- Holds the front bearing's outer ring in a spindle cartridge and keeps drips out of the bearing.
- Datum: cartridge front face and axis; distances run forward.
- Outer ring: 68 mm outside, 59.5 mm inside, face 2 mm below the datum. It may be 0.12 mm narrower than nominal and must still be clamped.
- Cartridge: M4 threads on a 77 mm circle, at 45° and every 90°.
- Surrounding recess: 86 mm bore, 10 mm deep ahead of the datum.
- Turning shaft: 46.4 mm shoulder, with a 56 mm rib whose rear face is 8 mm ahead.
- The part goes on over the shaft from the rear, before the bearing.
- Load: clamping only; a spring already holds the shaft back with 250 N.
- Rinse water may drip here. 150 a year.

Water can stand on this ring, so it is 304, turned in small batches, drilled and passivated.

A 67.8 mm spigot, 2.3 mm long, enters the 2 mm recess above the bearing. The rim therefore stands 0.3 mm clear of the cartridge. With a ring 0.12 mm narrow, 0.18 mm still remains, so the screws always clamp the ring and never close on the cartridge. The spigot's 62 mm bore keeps it on the outer ring alone.

The rim is 85 mm across and 5 mm thick, 0.5 mm clear of the recess wall. Its 47 mm bore leaves 0.3 mm round the shaft.

In front, a collar 51 mm across and 2 mm high surrounds that gap. It ends 0.7 mm behind the shaft's 56 mm rib, which overhangs it. Drips thrown off the rib land outside the collar and run round it.

CAD program (FreeCAD, mm):

```python
"""Retainer. z = 0 is the rim's front face, 5.3 mm ahead of the cartridge's front face, and z runs rearward, against the brief's distances."""

import math
import FreeCAD as App
import Part
from FreeCAD import Vector

LEAD_IN, EDGE = 0.5, 0.3
CLEARANCE = {3: 3.4, 4: 4.5, 5: 5.5, 10: 11}
BEARING_OD = 68
X_FRONT_BEARING = 22
X_CARTRIDGE = 20
CARTRIDGE_BORE = 62
RETAINER_D = 85
RETAINER_T = 5
RETAINER_BORE = 47
RETAINER_PCD = 77
RETAINER_SCREWS = 4
RETAINER_ANGLE = 45
RETAINER_SPIGOT_D = BEARING_OD - 0.2
RETAINER_GAP = 0.3
DAM_D, DAM_H = 51, 2  # a collar under the slinger, which keeps drips from the gap round the shaft


def polar(radius, angle):
    return radius * math.cos(math.radians(angle)), radius * math.sin(math.radians(angle))


def bolt_circle(pcd, count, start=0):
    return [polar(pcd / 2, start + 360 * k / count) for k in range(count)]


def chamfered(outside, inside):
    """Both outlines of a turned piece, front to rear, as (diameter, z) with their chamfers worked in."""
    ring, points = outside + inside[::-1], []
    for k, (d, z, *size) in enumerate(ring):
        ways = [Vector((ring[n][0] - d) / 2, ring[n][1] - z, 0).normalize() for n in (k - 1, (k + 1) % len(ring))]
        points.append([(d + 2 * size[0] * way.x, z + size[0] * way.y) for way in ways] if size else [(d, z)])
    return sum(points[:len(outside)], []), sum(points[len(outside):], [])[::-1]


def half_section(outside, inside):
    outer, inner = chamfered(outside, inside)
    points = [Vector(d / 2, 0, z) for d, z in inner + outer[::-1]]
    return Part.Face(Part.makePolygon(points + points[:1]))


RETAINER_HOLES = bolt_circle(RETAINER_PCD, RETAINER_SCREWS, RETAINER_ANGLE)
RETAINER_L = RETAINER_T + RETAINER_GAP + X_FRONT_BEARING - X_CARTRIDGE
RETAINER_OUTSIDE = [(DAM_D, -DAM_H, EDGE), (DAM_D, 0), (RETAINER_D, 0, LEAD_IN), (RETAINER_D, RETAINER_T, EDGE),
                    (RETAINER_SPIGOT_D, RETAINER_T), (RETAINER_SPIGOT_D, RETAINER_L, EDGE)]
RETAINER_INSIDE = [(RETAINER_BORE, -DAM_H, LEAD_IN), (RETAINER_BORE, RETAINER_T, EDGE), (CARTRIDGE_BORE, RETAINER_T), (CARTRIDGE_BORE, RETAINER_L, EDGE)]

retainer = half_section(RETAINER_OUTSIDE, RETAINER_INSIDE).revolve(Vector(0, 0, 0), Vector(0, 0, 1), 360)
holes = [Part.makeCylinder(CLEARANCE[4] / 2, DAM_H + RETAINER_L, Vector(x, y, -DAM_H)) for x, y in RETAINER_HOLES]

result = retainer.cut(holes)
Part.show(result)
```
